A black cable conduit, 34 mm in diameter, runs up the outside of a robot's upper arm. Your part keeps it beside the arm there. The conduit must be free to slide lengthwise, because it is drawn up and down as the shoulder turns through 240°.

The arm offers a flat pad, 76 mm across, 30 along and 2 mm proud of the arm, with two M5 threads 60 mm apart across the arm, one each side of the conduit. The arm itself is 98 mm wide at that place. The conduit's axis should lie 20 to 25 mm off the pad. Loads are small: the conduit's weight and its push when it bends. Sheet or clothing that slides along the arm must not catch on it. We need 60 a year.

The conduit slides, so it needs a long smooth bore and not a clamp. I give it a 36 mm hole, 2 mm over the conduit, running right through the part, which is 104 mm long at its foot. Its axis is 21 mm off the pad, which leaves 3 mm of wall underneath. The conduit rubs on the bore's mouths wherever it bends, and sharp edges there would wear it, so both are rounded to R2.

PA12 is slippery and tough enough for a rubbing conduit. Laser sintering needs no mould, which suits 60 a year, and it makes the bore and the sloped outside in one go. The part is then painted to match the arm.

It is 84 mm wide, so it stays within the arm's width, and 45 high. Seen from the side, both ends slope at 45° from the foot and are rounded to R8 at the top, so that sheet or clothing that slides along the arm rides over them. Rounded corners alone don't do that: on a part 54 mm high, even R42 leaves each end a flank 18 mm high and only 8° off upright, on which they catch. The slopes leave a roof about 20 mm long over the conduit, 6 mm thick in the middle, which is enough for its small push. Each end overhangs the pad by 37 mm, with a gap of 2 mm or more to the arm, in which sheet or clothing would catch too. Once the part is screwed on, flexible sealant fills this gap and carries the slopes down to the arm; it has to be cut before the part comes off again. The two M5 screws sit in 10 mm wells beside the bore, with 7 mm of material between. Their heads bear 6 mm above the pad, so ordinary 12 mm screws reach the arm and a long key reaches them from outside.

The part in build123d (millimetres):

```python
"""Conduit guide, drawn where it sits on the arm: the pad's face is y = -100, with its middle at x = -62, z = 282.
The part stands out from the pad toward -y, and the conduit runs along z."""

import math
from collections import namedtuple
from build123d import *

X, Y, Z = Vector(1, 0, 0), Vector(0, 1, 0), Vector(0, 0, 1)
CUT = Mode.SUBTRACT
STANDING = (Align.CENTER, Align.CENTER, Align.MIN)
Bolts = namedtuple("Bolts", "d length grip out spots head", defaults=["Cap"])
CLEARANCE = {3: 3.4, 4: 4.5, 5: 5.5, 6: 6.6, 8: 9, 10: 11, 12: 13.5, 16: 17.5, 20: 22}  # ISO 273, medium
CAP_HEAD = {3: 5.5, 4: 7, 5: 8.5, 6: 10, 8: 13, 10: 16, 12: 18, 16: 24, 20: 30}  # ISO 4762


def about(size, middle=0):
    return middle - size / 2, middle + size / 2


CONDUIT_D = 34
ARM_FAR = -100
GUIDE_AT, GUIDE_SIZE = (-62, ARM_FAR, 282), (84, 45, 104)  # conduit guide: width, height, length
GUIDE_SCREWS = Bolts(5, 12, 6, -Y, [(GUIDE_AT[0] + x, ARM_FAR - 6, GUIDE_AT[2] + z) for x, z in ((-30, 0), (30, 0))])


def rounds(spots, way, d, length, mode=Mode.ADD):
    """A cylinder from each spot, along way."""
    with Locations(*[Plane(Vector(p), z_dir=way) for p in spots]):
        Cylinder(d / 2, length, align=STANDING, mode=mode)


def cones(spots, way, d0, d1, length, mode=Mode.ADD):
    with Locations(*[Plane(Vector(p), z_dir=way) for p in spots]):
        Cone(d0 / 2, d1 / 2, length, align=STANDING, mode=mode)


def holes(spots, way, d, depth):
    rounds(spots, way, d, depth, CUT)


def clear(bolts, depth=None, sunk=0):
    """Clearance holes of a screwed joint, with their countersinks, or counterbores sunk so deep."""
    holes(bolts.spots, -bolts.out, CLEARANCE[bolts.d], depth or bolts.grip)
    if bolts.head == "Flat":
        cones(bolts.spots, -bolts.out, 2.24 * bolts.d, bolts.d, 0.62 * bolts.d, CUT)
    if sunk:
        holes(bolts.spots, bolts.out, math.ceil(CAP_HEAD[bolts.d] + 0.9), sunk)


def outline(corners):
    """A flat face through corners (u, v) or (u, v, radius)."""
    spots, runs = [Vector(c[0], c[1]) for c in corners], []
    for k, corner in enumerate(corners):
        here = spots[k]
        arrive, leave = (here - spots[k - 1]).normalized(), (spots[(k + 1) % len(spots)] - here).normalized()
        back = corner[2] * math.tan(math.radians(arrive.get_angle(leave)) / 2) if len(corner) > 2 else 0
        runs.append((here - arrive * back, arrive, here + leave * back))
    edges = []
    for (a, arrive, b), following in zip(runs, runs[1:] + runs[:1]):
        if (b - a).length > 1e-6:
            edges.append(Edge.make_tangent_arc(a, arrive, b))
        if (following[0] - b).length > 1e-6:
            edges.append(Edge.make_line(b, following[0]))
    return Face(Wire(edges))


def prism(axis, span, corners, mode=Mode.ADD):
    """An outline extruded along an axis; its corners are (y, z) for X, (x, z) for Y and (x, y) for Z."""
    plane = {"X": Plane.YZ.offset(span[0]), "Y": Plane.XZ.offset(-span[0]), "Z": Plane.XY.offset(span[0])}[axis]
    extrude(plane * outline(corners), span[1] - span[0], dir={"X": X, "Y": Y, "Z": Z}[axis], mode=mode)


(x, y, z), (width, height, length) = GUIDE_AT, GUIDE_SIZE
with BuildPart() as guide:
    # Both ends slope at 45 degrees, so that nothing catches on them; flexible sealant fills the gap between them and the arm
    prism("X", about(width, x), [(y, z - length / 2), (y, z + length / 2), (y - height, z + length / 2 - height, 8), (y - height, z - length / 2 + height, 8)])
    holes([(x, y - CONDUIT_D / 2 - 4, z - length / 2)], Z, CONDUIT_D + 2, length)
    fillet(guide.edges().filter_by(GeomType.ELLIPSE), 2)  # the bore's mouths, on which the conduit rubs
    clear(GUIDE_SCREWS, sunk=height)

result = guide.part
```
